A busbar trunking casing 2,996 mm long needs a front that carries six outlets, shares the earth current and leaves 5.5 mm of air to live contacts lying 6.1 mm behind its face. The casing's 0.6 mm steel back channel is 90.8 mm wide inside and folds over this part's long edges to form lips ending 8 mm ahead of the face; outlets sit 146 mm from the joint end and then every 500 mm, each reaching 64.4 mm across the run and 46.8 mm along it, with hooks that span 48.2 mm along it and catch 0.6 mm behind the face, inside a foam ring with a 50.4 × 66.4 mm opening. At both ends a contact block 60.4 mm wide plugs in from the front as far as 46.3 mm from the end, an insulator flush with the face from 47.5 to 68.3 mm must not shift along the run, and M6 screws clamp at 76 mm, ±34.5 mm; yearly need 20,000, on a line for coil up to 0.8 mm.

This is a second rolled section in 0.6 mm galvanised steel. All openings are punched while the coil is flat, then the two flanges are rolled up. They end 7.1 mm ahead of the face, which leaves 0.9 mm for the channel's fold to close over them. Steel then presses on steel along the whole length, and that joint carries earth without a weld.

The sheet's thickness equals the depth at which the outlets' hooks catch. Each window is 47 × 65 mm: 0.1 mm clear of the snap faces, 0.6 mm of grip for each hook, and still inside the foam ring all round.

The end notches are stepped. At 66 mm wide they clear the contact block by 2.8 mm each side. Further in they narrow to 55 mm and widen again to 59 mm, and this waist locks the insulator both ways along the run.

The live contacts' fronts are 5.5 mm behind the sheet's rear face. The screw holes are 7.2 mm.

The model, in FreeCAD:

```python
"""Front plate. Its origin lies at mid-length on the front face, with X along the run and Z out of the face.
The brief measures from the casing's end, at X = -1498; sizes here that start at a joint run from its middle, 2 mm further out."""

import FreeCAD as App
import Part
from FreeCAD import Vector

LENGTH = 3000
END_GAP = 2  # from the middle of a joint to each casing
OUTLETS, OUTLET_PITCH, FIRST_OUTLET = 6, 500, 148
BOLT_X, BOLT_Y, BOLT_HOLE = 78, 34.5, 7.2
CASING_W = 92
LIP_H = 8
SHEET = 0.6
WINDOW_L, WINDOW_W, WINDOW_R = 47, 65, 1
NOTCH = [(21.5, 37), (54, 33), (59.5, 27.5), (64.5, 29.5), (70.5, 21.5)]  # each step: its end from the joint's middle, its half width
NOTCH_R = 0.6
CASING_L = LENGTH - 2 * END_GAP
FLANGE_H = LIP_H - 1.5 * SHEET
OUTLET_XS = [FIRST_OUTLET + k * OUTLET_PITCH for k in range(OUTLETS)]


def both_sides(half):
    """A section's points, from those of its right half."""
    return [*half, *[(-u, v) for u, v in reversed(half)]]


def notch_points(start, inset=0):
    """The stepped notch from x = start inward, measured from the joint's middle."""
    steps = [step for step in NOTCH if step[0] > start]
    half, x = [], start
    for (end, width), (_, following) in zip(steps, [*steps[1:], (0, 0)]):
        end += inset if following > width else -inset
        half += [(x, inset - width), (end, inset - width)]
        x = end
    return [*half, *[(u, -v) for u, v in reversed(half)]]


def prism(points, direction):
    """The solid swept by a closed polygon."""
    return Part.Face(Part.makePolygon([*points, points[0]])).extrude(direction)


def round_corners(solid, radius):
    """Fillet a solid's upright edges."""
    return solid.makeFillet(radius, [e for e in solid.Edges if e.BoundBox.ZLength > SHEET])


def round_bends(solid, z, radius):
    """Fillet the lengthwise edges at height z."""
    edges = [e for e in solid.Edges if e.BoundBox.XLength > 1 and abs(e.CenterOfMass.z - z) < 1e-4]
    return solid.makeFillet(radius, edges)


side = CASING_W / 2 - 1.5 * SHEET
outer, inner = side + SHEET / 2, side - SHEET / 2
section = [
    *both_sides([(outer, FLANGE_H), (outer, -SHEET)]),
    *reversed(both_sides([(inner, FLANGE_H), (inner, 0)])),
]
plate = prism([Vector(-CASING_L / 2, y, z) for y, z in section], Vector(CASING_L, 0, 0))
plate = round_bends(plate, 0, SHEET)
plate = round_bends(plate, -SHEET, 2 * SHEET)

notch = prism([Vector(x - LENGTH / 2, y, -SHEET) for x, y in notch_points(0)], Vector(0, 0, 2 * SHEET))
notch = round_corners(notch, NOTCH_R)
cuts = [notch, notch.mirror(Vector(0, 0, 0), Vector(1, 0, 0))]
for x in (BOLT_X - LENGTH / 2, LENGTH / 2 - BOLT_X):
    for y in (-BOLT_Y, BOLT_Y):
        cuts.append(Part.makeCylinder(BOLT_HOLE / 2, 2 * SHEET, Vector(x, y, -SHEET)))
for x in OUTLET_XS:  # outlet windows
    corner = Vector(x - LENGTH / 2 - WINDOW_L / 2, -WINDOW_W / 2, -SHEET)
    cuts.append(round_corners(Part.makeBox(WINDOW_L, WINDOW_W, 2 * SHEET, corner), WINDOW_R))

result = plate.cut(cuts)
Part.show(result)
```
